- Holds a slim servo inside a glider wing. It is glued to the skin, and the servo must come out with a screwdriver.
- Datum: the servo's lowest lug hole, on the centre line.
- Lugs: 2 mm thick, with 3 mm holes at the datum and at 18 mm to each side, 35 mm up.
- Servo body: 30 mm wide, from 3.3 to 38.8 mm up. Its back lies 4 mm behind the lugs' undersides and must not touch the skin.
- The output arm needs 7 mm free above the body.
- Screws: 2 × 6 mm tapping, washer head 5.8 mm.
- Lead: leaves the body's side 19.4 mm up, through a grommet flange 6.1 mm high and 4 mm thick, centred on the lugs' mid plane.
- Load: up to 216 N sideways from the pushrod, 40.5 mm up, without the servo shifting.
- Wing pocket: 48 × 60 mm. Dry, up to 45 °C.
- 4,000 a year.

A servo that must not shift needs more than a 2 mm screw in a 3 mm hole. Each seat therefore carries a peg, 2.9 mm across and 1.7 mm high, which fills the hole and stays below the lug's top, so the screw head still clamps. At worst the upper pegs take 125 N each, or 25 MPa, near ABS's limit, so the screw inside must help.

ABS bonds well and moulds cheaply at this volume. The 1.5 mm plate, 42 × 53 mm, gives about 840 mm² of flat gluing face. Seats 4.3 mm high hold the body and the screw tips 0.3 mm off the skin.

Walls 1.4 mm thick run along the sides and foot of the 30.8 × 44.4 mm opening. They stop for 7.8 mm where the grommet's flange would land. A nib on each side leaves the body 0.15 mm of play a side. Walls and pegs have 1 degree of draft.

CAD program (build123d, mm):

```python
"""Frame. The gluing face lies on z = 0; y runs up the frame from its lower edge, 3 mm below the datum."""

import math
from build123d import *

LOWER_H, MIDDLE_H, TOP_H = 18.3, 9.2, 8
EDGE = 0.2  # chamfer on the pegs' tips, and a margin at the ends of walls and ribs
BASE_Z = 6.3  # base of the case above the frame's lower edge
MIDDLE_Z = BASE_Z + LOWER_H
TOP_Z = MIDDLE_Z + MIDDLE_H
CASE_TOP = TOP_Z + TOP_H
LUG_EDGE = 0.1
MOUNT_SPAN, MOUNT_DROP = 36, 35  # the upper pair of holes, and the third below them
MOUNT_Z = CASE_TOP - 3.8
FOOT_Z = MOUNT_Z - MOUNT_DROP
MOUNT_PLACES = [(-MOUNT_SPAN / 2, MOUNT_Z), (MOUNT_SPAN / 2, MOUNT_Z), (0, FOOT_Z)]
FRAME_W, FRAME_H, FRAME_R, FRAME_FOOT_R, FRAME_PLATE, DRAFT = 42, 53, 3.3, 2.5, 1.5, 1
OPENING_W, OPENING_Z0, OPENING_Z1 = 30.8, 5.6, 50
FRAME_DEPTH = 4.3  # keeps the case and the screws' tips 0.3 off the wing's skin
FRAME_WALL, FRAME_RIB_Z, FRAME_RIB_H = 1.4, 14.7, 3
GAP_Z0, GAP_Z1 = 18.4, 26.2  # the walls stop where the lead may cross
SCALLOP_Z, SCALLOP_R, SCALLOP_DEPTH = 23.4, 3, 0.5
NIB_Z, NIB_R, NIB_OUT = 11, 0.8, 0.25  # a nib on each side of the opening
PILOT, SPARE_DROP = 1.4, 4
PEG_D, PEG_H = 2.9, 1.7  # a peg fills each lug's hole and takes the pushrod's force; its screw swells it tight
FRAME_BOSS, FRAME_ROOT_R = 4, 0.4
EJECTOR_D, EJECTOR_DEPTH, EJECTOR_X, EJECTOR_Z = 2.6, 0.1, 18.7, (3, 18, 50)
UP = (Align.CENTER, Align.CENTER, Align.MIN)

inner, outer = OPENING_W / 2, OPENING_W / 2 + FRAME_WALL
pilots = MOUNT_PLACES + [(side * MOUNT_SPAN / 2, MOUNT_Z - SPARE_DROP) for side in (-1, 1)]
with BuildPart() as frame:
    with BuildSketch() as outline:
        Rectangle(FRAME_W, FRAME_H, align=(Align.CENTER, Align.MIN))
        fillet(outline.vertices().group_by(Axis.Y)[0], FRAME_FOOT_R)
        fillet(outline.vertices().group_by(Axis.Y)[-1], FRAME_R)
    extrude(amount=FRAME_PLATE, taper=DRAFT)
    with BuildSketch(Plane.XY.offset(FRAME_PLATE)):  # walls round the case, and bosses under the lugs
        with Locations((0, OPENING_Z0 - FRAME_WALL)):
            Rectangle(2 * outer, GAP_Z0 - OPENING_Z0 + FRAME_WALL, align=(Align.CENTER, Align.MIN))
        with Locations((0, GAP_Z1)):
            Rectangle(2 * outer, OPENING_Z1 - GAP_Z1 - EDGE, align=(Align.CENTER, Align.MIN))
    extrude(amount=FRAME_DEPTH - FRAME_PLATE, taper=DRAFT)
    with BuildSketch(Plane.XY.offset(FRAME_PLATE)):
        with Locations(*[(side * MOUNT_SPAN / 2, MOUNT_Z - SPARE_DROP / 2) for side in (-1, 1)]):
            SlotCenterToCenter(SPARE_DROP, FRAME_BOSS, rotation=90)
        with Locations((0, FOOT_Z)):
            Circle(FRAME_BOSS / 2)
    extrude(amount=FRAME_DEPTH - FRAME_PLATE, taper=DRAFT)
    with BuildSketch(Plane.XY.offset(FRAME_PLATE)):  # a cross rib on each rail
        with Locations((0, FRAME_RIB_Z)):
            Rectangle(FRAME_W - 2 * (EDGE + FRAME_ROOT_R), FRAME_WALL)
    extrude(amount=FRAME_RIB_H - FRAME_PLATE, taper=DRAFT)
    plate_top = frame.faces().filter_by(Axis.Z).sort_by(Axis.Z)[1]
    fillet([edge for wire in plate_top.inner_wires() for edge in wire.edges()], FRAME_ROOT_R)
    with BuildSketch():
        with Locations((0, (OPENING_Z0 + OPENING_Z1) / 2)):
            Rectangle(OPENING_W, OPENING_Z1 - OPENING_Z0)
    extrude(amount=FRAME_DEPTH, taper=-DRAFT, mode=Mode.SUBTRACT)
    with Locations(*[(side * (inner + SCALLOP_DEPTH - SCALLOP_R), SCALLOP_Z) for side in (-1, 1)]):
        Hole(SCALLOP_R)
    with BuildSketch():
        with Locations(*[(side * (inner - NIB_OUT + NIB_R), NIB_Z) for side in (-1, 1)]):
            Circle(NIB_R)
    extrude(amount=FRAME_DEPTH, taper=DRAFT)
    with Locations(*[(x, y, FRAME_DEPTH) for x, y in MOUNT_PLACES]):  # pegs
        Cone(PEG_D / 2, PEG_D / 2 - PEG_H * math.tan(math.radians(DRAFT)), PEG_H, align=UP)
    fillet(frame.edges(Select.LAST).filter_by(GeomType.CIRCLE).group_by(Axis.Z)[0], LUG_EDGE)
    chamfer(frame.edges().filter_by(GeomType.CIRCLE).group_by(Axis.Z)[-1], EDGE)
    with Locations(*pilots):
        Hole(PILOT / 2)
    with Locations(*[(side * EJECTOR_X, z, FRAME_PLATE) for side in (-1, 1) for z in EJECTOR_Z]):  # ejector marks
        Hole(EJECTOR_D / 2, EJECTOR_DEPTH)

result = frame.part
```
